This upright plate is the backbone of a robot's crosswise slide; 200 a year. Datum: the middle of four size 20 guide blocks (42 mm wide, M5 on 32 mm squares), 133 mm apart along the rails and 124 mm in height. Positions are (along, up) in mm. Through the plate pass a drive's 96 x 15 mm tongue, centred at (-8.5, 23.5), and its rollers, 132 mm over both, from 30 below to 4 above. The drive has M6 threads 66 mm and 8 mm dowels 79 mm either side of the tongue's middle. Two 15 mm plates stand edge-on: one at 102 along (M6 at 14, 99, 134, 167 up; dowels 54, 214), one at 130 (M6 at 100, 151, 173, 224; dowels 138, 186). The drive and the plate at 102 stand on the face away from the guide blocks, the plate at 130 on the guide blocks' face. M8 sensors sit at (-103.5, 23.5) and (86.5, 23.5); cables cross at (61.5, 211). The vertical arm puts 120 N m on the plate, bending it between the rails.

Everything on the slide takes its position from this plate, so I mill it from 15 mm 6061-T6. The guide blocks' seat and the dowel holes are cut in the same set-up, which keeps the arm square to the rails. It is then anodised.

The plate measures 258 x 323 mm. A seat 1 mm deep ends in a shoulder 83 mm above the datum, and the upper guide blocks are pushed against it.

The window is stepped: 140 mm wide for the rollers and 114 mm for the tongue. The narrower part leaves metal beside the tongue for the drive's screws and dowels. That section is also the weakest. After the holes 90 mm of width remain, and 120,000 / (90 x 14² / 6) = 41 MPa, far below yield.

Screw heads are counterbored. The two sensors screw straight into M8 x 1 threads, and a 25 mm hole passes the cables.

The part in CadQuery (millimetres):

```python
"""Slide side plate.

x runs along the rails, y up and z toward the guide blocks. The origin is the plate's lower corner on the face away from the blocks, at (-120.5, -89) from the brief's datum.
Places among the constants are the robot's: there y runs along the rails, z up, and the datum lies at y = 498.5, z = 561.
"""

import cadquery as cq

CLEARANCE = {3: 3.4, 4: 4.5, 5: 5.5, 6: 6.6, 8: 9, 10: 11, 12: 13.5}
COUNTERBORE = {4: 8, 5: 9.5, 6: 11, 8: 15, 10: 17.5}
DOWEL_SEAT = 7.97
CROSSWISE_RANGE = (-320, 280)
LIMIT, OVERTRAVEL = 3, 10  # from the end of a stroke to where its limit sensor switches, and to its buffer
PLATE_T, BLOCK_SEAT = 15, 1  # guide blocks lie in a step so deep, against its shoulder
SMALL_BUFFER_LENGTH = 40
SENSOR_D = 8
GUIDE_HEIGHT, GUIDE_WIDTH, GUIDE_HOLES = 28, 42, 32  # size 20
BELT_PLANE = 44
CROSS_Z = 561
CROSS_GAUGE = 124
CROSS_BELT_Z = 548
SIDE_PLATE_Y, SIDE_PLATE_Z, SLIDE_BLOCKS_Y = (378, 636), (472, 795), (432, 565)
SIDE_WINDOW_W, SIDE_WINDOW_Z = (140, 114), (524, 569, 600)  # wide for the rollers, narrow for the tongue
CROSS_PULLEY = (203, 490)
CROSS_PLATE_W = 172
TONGUE_W = 96
VERTICAL_PULLEY = (342, 723)
CABLE_HOLE_D = 25
SIDE_CABLE_HOLE = (560, 772)
ARM_Y = 665
ARM_W = 60
BLOCK_GRIP, PLATE_GRIP = 10, 8  # under the heads of the M5 and M6 screws


def span(middle, size):
    return middle - size / 2, middle + size / 2


def extent(ends):
    return ends[-1] - ends[0]


def less(values, origin):
    return tuple(v - origin for v in values)


def spots(ys, zs):
    """Every combination of the robot's given coordinates, as points of the plate."""
    return [(y, z) for y in less(ys, SIDE_PLATE_Y[0]) for z in less(zs, SIDE_PLATE_Z[0])]


def slab(xs, ys, radius):
    """A plate with rounded corners."""
    return (
        cq.Workplane("XY")
        .box(extent(xs), extent(ys), PLATE_T, centered=False)
        .edges("|Z")
        .fillet(radius)
        .translate((xs[0], ys[0], 0))
    )


FACE_PLATE_Y = ARM_Y - ARM_W / 2 - GUIDE_HEIGHT + BLOCK_SEAT - PLATE_T / 2
VERTICAL_PLATE_Y = SIDE_PLATE_Y[1] - PLATE_T / 2
SIDE_SHOULDER = CROSS_Z + (CROSS_GAUGE + GUIDE_WIDTH) / 2 - SIDE_PLATE_Z[0]
TONGUE_Z = CROSS_BELT_Z + BELT_PLANE - PLATE_T / 2
CLEAR = OVERTRAVEL + SMALL_BUFFER_LENGTH
CROSS_STOPS_Y = [CROSS_PULLEY[1] + end + s * (TONGUE_W / 2 + CLEAR) for end, s in zip(CROSSWISE_RANGE, (-1, 1))]
CROSS_SENSORS_Y = [y - end - s * LIMIT for y, end, s in zip(CROSS_STOPS_Y, CROSSWISE_RANGE, (-1, 1))]

SIDE_PLATE_SCREWS = spots(
    [y for block in SLIDE_BLOCKS_Y for y in span(block, GUIDE_HOLES)],
    [z for rail in span(CROSS_Z, CROSS_GAUGE) for z in span(rail, GUIDE_HOLES)],
)
CROSSWISE_PLATE_SCREWS = spots(span(CROSS_PULLEY[1], CROSS_PLATE_W - 40), [TONGUE_Z])
CROSSWISE_PLATE_DOWELS = spots(span(CROSS_PULLEY[1], CROSS_PLATE_W - 14), [TONGUE_Z])
FACE_PLATE_SCREWS = spots([FACE_PLATE_Y], (575, 660, 695, 728))
FACE_PLATE_DOWELS = spots([FACE_PLATE_Y], (615, 775))
VERTICAL_PLATE_SCREWS = spots([VERTICAL_PLATE_Y], (661, 712, 734, 785))
VERTICAL_PLATE_DOWELS = spots([VERTICAL_PLATE_Y], span(VERTICAL_PULLEY[1], 48))

centre, (low, step, high), (wide, narrow) = CROSS_PULLEY[1] - SIDE_PLATE_Y[0], less(SIDE_WINDOW_Z, SIDE_PLATE_Z[0]), SIDE_WINDOW_W

# Outline, step for the guide blocks, and window
plate = (
    slab((0, extent(SIDE_PLATE_Y)), (0, extent(SIDE_PLATE_Z)), 3)
    .cut(
        cq.Workplane("XY", origin=(0, 0, PLATE_T - BLOCK_SEAT))
        .box(extent(SIDE_PLATE_Y), SIDE_SHOULDER, BLOCK_SEAT, centered=False)
    )
    .cut(slab(span(centre, wide), (low, step), 8))
    .cut(slab(span(centre, narrow), (low, high), 8))
)

# Plain holes: dowels, sensors and cable
plate = (
    plate.copyWorkplane(cq.Workplane("XY"))
    .pushPoints(CROSSWISE_PLATE_DOWELS + FACE_PLATE_DOWELS + VERTICAL_PLATE_DOWELS)
    .circle(DOWEL_SEAT / 2)
    .cutBlind(PLATE_T)
    .pushPoints(spots(CROSS_SENSORS_Y, [TONGUE_Z]))
    .circle(SENSOR_D / 2)
    .cutBlind(PLATE_T)
    .pushPoints(spots(SIDE_CABLE_HOLE[:1], SIDE_CABLE_HOLE[1:]))
    .circle(CABLE_HOLE_D / 2)
    .cutBlind(PLATE_T)
)

# Screws with their heads in the face away from the blocks
for points, d, head_depth in (
    (SIDE_PLATE_SCREWS, 5, PLATE_T - BLOCK_SEAT - BLOCK_GRIP),
    (VERTICAL_PLATE_SCREWS, 6, PLATE_T - PLATE_GRIP),
):
    plate = (
        plate.copyWorkplane(cq.Workplane("XY"))
        .pushPoints(points)
        .circle(CLEARANCE[d] / 2)
        .cutBlind(PLATE_T)
        .pushPoints(points)
        .circle(COUNTERBORE[d] / 2)
        .cutBlind(head_depth)
    )

# Screws with their heads toward the blocks
plate = (
    plate.copyWorkplane(cq.Workplane("XY", origin=(0, 0, PLATE_T)))
    .pushPoints(CROSSWISE_PLATE_SCREWS + FACE_PLATE_SCREWS)
    .cboreHole(CLEARANCE[6], COUNTERBORE[6], PLATE_T - PLATE_GRIP)
)

result = plate
```
